Dealers may fit a self-powered tracking tag to a robotic mower. It goes into the tail, from outside, without opening anything. This part gives it a place.

Datum: the nose at ground level; x toward the tail, z up.
- The tail's skirt, moulded in PP, has an opening about 91 x 39 mm with 7 mm corners, centred across the mower, at z 103 to 143. It narrows by one degree a side going in.
- The frame round it ends in a sloping face, from x 564 at the top to x 586 at the bottom.
- The tag measures 80 x 30 x 12 mm and is stuck in.
- A caster fork turns in front: stay behind x 547.
- Water and clippings must not pass through, nor stand in the place.
- The joint has to last for the mower's life, with no parts to lose.
- Yearly need: 60,000.

The part is a shallow box that is pushed into the opening from behind. It is moulded in PP because the skirt is PP: the two can be welded, which closes the joint for good without screws or glue.

A rim, about 1.6 mm wider than the opening on each side and cut to the same slope, lies on the frame's face. It stops the box at the right depth and hides the gap.

The box has 2 mm walls and ends at x 549, behind the caster's fork. Its back measures about 86 x 34 mm inside, so the tag goes in with 2 to 3 mm round it. Because the face slopes, the pocket is shallowest at its upper edge, some 17 mm, and the 12 mm tag still lies wholly inside.

The walls lean one degree to leave the mould. That also makes the floor fall toward the tail, so water runs out.

CAD program (build123d, mm):

```python
"""Module bay. The pocket in the tail for a radio module or tracking tag."""

import math
from build123d import *

def tan(degrees):
    return math.tan(math.radians(degrees))


def oblong(x0, x1, y0, y1, radius=0.0):
    return [(x0, y0, radius), (x1, y0, radius), (x1, y1, radius), (x0, y1, radius)]


PORT = oblong(-46, 46, 103, 143, 7)
PORT_FACE = [(552, 165.6), (595, 87.3)]  # the sloping face of its frame, (x, z)
BAY_X = 549


def outline(corners, grow=0.0, z=0.0):
    """A polygon of corners (x, y, radius), moved outward by grow."""
    spots = [Vector(c[0], c[1], z) for c in corners]
    hand = math.copysign(1, sum(a.cross(b).Z for a, b in zip(spots, spots[1:] + spots[:1])))
    runs = []
    for k, (spot, corner) in enumerate(zip(spots, corners)):
        come, go = (spot - spots[k - 1]).normalized(), (spots[(k + 1) % len(spots)] - spot).normalized()
        spot = spot + Vector(come.Y + go.Y, -come.X - go.X) * (hand * grow / (1 + come.dot(go)))
        turn = math.atan2(come.cross(go).Z, come.dot(go))
        if len(corner) < 3 or not corner[2]:
            runs.append([spot])
            continue
        radius = max(corner[2] + grow * math.copysign(1, turn * hand), 0.3)
        leg = radius * abs(math.tan(turn / 2))
        runs.append([spot - come * leg, spot + (go - come).normalized() * (math.hypot(radius, leg) - radius), spot + go * leg])
    edges = []
    for run, following in zip(runs, runs[1:] + runs[:1]):
        edges += [Edge.make_three_point_arc(*run)] if len(run) > 1 else []
        edges.append(Edge.make_line(run[-1], following[0]))
    return Wire(edges)


def block(corners, z0, z1, draft=0.0, grow=0.0, on=Plane.XY):
    """An outline drawn at z0 and raised or sunk to z1; it narrows on its way by draft."""
    if not draft:
        return on.location * Solid.extrude(Face(outline(corners, grow, z0)), (0, 0, z1 - z0))
    return on.location * Solid.make_loft([outline(corners, grow, z0), outline(corners, grow - abs(z1 - z0) * tan(draft), z1)], ruled=True)


def across(corners, grow=0.0, half=260):
    """A side profile of corners (x, z, radius), run right across the mower."""
    return block(corners, -half, half, grow=grow, on=Plane.XZ)


def cut(*tools):
    """Takes solids out of the part that is being built."""
    add(list(tools), mode=Mode.SUBTRACT)


def behind_port(shift=0.0):
    (x0, z0), (x1, z1) = PORT_FACE
    return across([(x0 + shift, z0), (x1 + shift, z1), (640, z1), (640, z0)])


with BuildPart() as bay:
    add(block(PORT, 600, BAY_X, 1, -0.3, Plane.YZ))
    add(block(PORT, 600, 550, 0, 1.2, Plane.YZ) & behind_port())
    cut(behind_port(2.2))
    cut(block(PORT, 600, BAY_X + 2, 1, -2.3, Plane.YZ))

result = bay.part
```
